We need a guard for the motor pod of a spraying drone that also carries the spray lance. Origin: the rotor's axis at arm height, x outward.

The motor is 70 mm across, and the arm enters from -x. Outside its 40 mm hub, the propeller comes down to z = 44. Below, the pod ends in a flat cover with its underside at z = -27. Four M3 screws come up through it at radius 30, at 45 degrees to x. The cover has two air slots, 28 x 10 mm, centred at y = ±23, which must keep breathing and draining.

The lance is a 12 mm tube on the rotor's axis with its top end at z = -61. Its nozzle tip is at z = -277 and may be knocked sideways with 20 N. The guard should take bumps on the motor's outer side when the aircraft is carried or stowed. Chemicals and rain reach everything. Quantity: 2,400 a year.

Guard and lance socket share the same four screws, so I make them one moulding in PA6-GF30, which stands knocks and weather.

Six bars, 27 degrees apart, cover the outer side and leave the arm's side open. They lean out from radius 46 to 49, and their lens section, 5 x 3.6 mm, gives draft all round. The top rail ends at z = 33, 11 mm below the propeller outside its hub. The floor is a ring with spokes, 9 mm below the cover, so air and water leave freely.

The lance is glued into a stem that reaches down to z = -87 and grips 26 mm of it. A 20 N knock at the tip gives 20 x 216 = 4.3 N m at the lance's top end. With 17.7 mm outside and 12.1 mm inside that is about 10 MPa in the stem. Ribs 2.2 mm thick carry it from the stem to the four screw posts. Above the lance the stem is cored out, which avoids a thick lump that would sink.

CAD program (FreeCAD, mm):

```python
"""Pod cage."""

import math
import FreeCAD as App
import Part
from FreeCAD import Vector


def sin(degrees):
    return math.sin(math.radians(degrees))


def cos(degrees):
    return math.cos(math.radians(degrees))


def circle_of(radius, angles):
    return [(radius * cos(a), radius * sin(a)) for a in angles]


ORIGIN, Z = Vector(0, 0, 0), Vector(0, 0, 1)
DIAGONALS = (-45, 45, 135, 225)
M3_CLEAR = 3.4
BOND = 0.1
TUB_BOTTOM = -25
COVER_SCREW_R = 30
COVER_SCREWS = circle_of(COVER_SCREW_R, DIAGONALS)
COVER_T = 2
CAGE_FLOOR, CAGE_T, CAGE_TOP, CAGE_LOW_R, CAGE_HIGH_R, CAGE_BAND = -39, 3, 33, 46, 49, 4
BAR_W, BAR_T, BAR_ANGLES = 5, 3.6, [-67.5 + 27 * k for k in range(6)]
STEM_D, STEM_END, STEM_DEEP, STEM_TOP, STEM_RIB = 17, -87, 26, TUB_BOTTOM - COVER_T, 2.2
DROP_D = 12


def turned(points):
    """A solid of revolution from its half section: (radius, height) about Z."""
    corners = [Vector(r, 0, z) for r, z in points]
    return Part.Face(Part.makePolygon(corners + corners[:1])).revolve(ORIGIN, Z, 360)


def band(radius, start, end):
    """A strip of the cage, on an arc between two angles."""
    def at(r, a):
        return Vector(r * cos(a), r * sin(a), 0)

    half, middle = CAGE_BAND / 2, (start + end) / 2
    inner, outer = radius - half, radius + half
    start_tip = at(radius, start) - at(half, start + 90)
    end_tip = at(radius, end) + at(half, end + 90)
    arcs = [
        Part.Arc(at(outer, start), at(outer, middle), at(outer, end)),
        Part.Arc(at(outer, end), end_tip, at(inner, end)),
        Part.Arc(at(inner, end), at(inner, middle), at(inner, start)),
        Part.Arc(at(inner, start), start_tip, at(outer, start)),
    ]
    return Part.Face(Part.Wire([arc.toShape() for arc in arcs]))


def bar_section():
    """A lens, so that the leaning bar has draft all round."""
    low, high = Vector(0, -BAR_W / 2, 0), Vector(0, BAR_W / 2, 0)
    return Part.Face(Part.Wire([
        Part.Arc(low, Vector(BAR_T / 2, 0, 0), high).toShape(),
        Part.Arc(high, Vector(-BAR_T / 2, 0, 0), low).toShape(),
    ]))


def stem_ribs(height, taper):
    """The hub and its four ribs, drafted, with a small cone in each inner corner."""
    inset = height * math.tan(math.radians(taper))
    hub, half, end = STEM_D / 2 + 0.7, STEM_RIB / 2, COVER_SCREW_R
    root = math.sqrt(hub ** 2 - half ** 2)
    spread = math.degrees(math.asin(half / hub))
    scale = (hub - inset) / hub

    left, right = Vector(root, half, 0), Vector(root, -half, 0)
    left_end, right_end = Vector(end, half, 0), Vector(end, -half, 0)
    left_top, right_top = Vector(root, half - inset, height), Vector(root, inset - half, height)
    left_end_top = Vector(end - inset, half - inset, height)
    right_end_top = Vector(end - inset, inset - half, height)
    hub_line = Part.makeLine(left, Vector(root * scale, half * scale, height))

    # counterclockwise, so that the edges of each outline follow one another
    quarter = [
        Part.makeLine(right, right_top).revolve(right, Z, 90 - spread),
        Part.Face(Part.makePolygon([right, right_end, right_end_top, right_top, right])),
        Part.Face(Part.makePolygon([left_end, right_end, right_end_top, left_end_top, left_end])),
        Part.Face(Part.makePolygon([left, left_end, left_end_top, left_top, left])),
        hub_line.revolve(left, Z, 90 - spread),
        hub_line.revolve(ORIGIN, Z, 90 - 2 * spread),
    ]
    faces = [face.rotated(ORIGIN, Z, a) for a in DIAGONALS for face in quarter]

    # close the bottom and the top
    edges = [e for face in faces for e in face.Edges if not e.Degenerated]
    bottom = [e for e in edges if e.BoundBox.ZMax < 0.01]
    top = [e for e in edges if e.BoundBox.ZMin > height - 0.01]
    caps = [Part.Face(Part.Wire(outline)) for outline in (bottom, top)]
    return Part.makeSolid(Part.makeShell(faces + caps))


def cage_hollows():
    """The socket for the drop tube, and the core above it."""
    seat, bore = STEM_END + STEM_DEEP, (DROP_D + BOND) / 2
    return [turned([(0, STEM_END), (bore + 0.7, STEM_END), (bore + 0.25, STEM_END + 0.5), (bore, seat), (0, seat)]),
            turned([(0, seat + CAGE_T), (bore, seat + CAGE_T), (bore + 0.5, STEM_TOP), (0, STEM_TOP)])]


floor_top, ring = CAGE_FLOOR + CAGE_T, CAGE_TOP - CAGE_T
lean = (CAGE_HIGH_R - CAGE_LOW_R) / (ring - floor_top)
first, last = BAR_ANGLES[0] - 4, BAR_ANGLES[-1] + 4
base = Vector(0, 0, CAGE_FLOOR)

floor = Part.makeCylinder(32, CAGE_T, base).cut(Part.makeCylinder(28, CAGE_T, base))
floor_parts = [Part.makeCylinder(STEM_D / 2 + 3, CAGE_T, base)]
floor_parts.append(band(CAGE_LOW_R - CAGE_BAND / 2, first, last).translated(base).extrude(Vector(0, 0, CAGE_T)))
for angle in DIAGONALS:
    spoke = Part.makeBox(30, CAGE_BAND + 2, CAGE_T, Vector(0, -(CAGE_BAND + 2) / 2, CAGE_FLOOR))
    floor_parts.append(spoke.rotated(ORIGIN, Z, angle))
for angle in BAR_ANGLES:
    link = Part.makeBox(CAGE_LOW_R - 32, BAR_W, CAGE_T, Vector(30, -BAR_W / 2, CAGE_FLOOR))
    floor_parts.append(link.rotated(ORIGIN, Z, angle))
for x, y in COVER_SCREWS:
    floor_parts.append(Part.makeCylinder(4.5, CAGE_T, Vector(x, y, CAGE_FLOOR)))
floor = floor.multiFuse(floor_parts).removeSplitter()

parts = [band(CAGE_HIGH_R + CAGE_BAND / 2, first, last).translated(Vector(0, 0, ring)).extrude(Vector(0, 0, CAGE_T))]
rise = CAGE_TOP - CAGE_FLOOR
for angle in BAR_ANGLES:
    section = bar_section().translated(Vector(CAGE_LOW_R - CAGE_T * lean, 0, CAGE_FLOOR))
    parts.append(section.extrude(Vector(lean * rise, 0, rise)).rotated(ORIGIN, Z, angle))
for x, y in COVER_SCREWS:
    parts.append(Part.makeCone(4, 3.7, STEM_TOP - floor_top, Vector(x, y, floor_top)))
# ribs lead a knock on the nozzle into the screws
parts.append(stem_ribs(STEM_TOP - floor_top, 1).translated(Vector(0, 0, floor_top)))
parts.append(turned([(0, STEM_END), (STEM_D / 2 - 0.5, STEM_END), (STEM_D / 2, STEM_END + 0.5), (STEM_D / 2 + 0.7, CAGE_FLOOR), (0, CAGE_FLOOR)]))
cage = floor.multiFuse(parts).removeSplitter()

for x, y in COVER_SCREWS:
    cage = cage.cut(Part.makeCone(M3_CLEAR / 2, M3_CLEAR / 2 + 0.15, STEM_TOP - CAGE_FLOOR, Vector(x, y, CAGE_FLOOR)))
for hollow in cage_hollows():
    cage = cage.cut(hollow)

result = cage.removeSplitter()
Part.show(result)
```
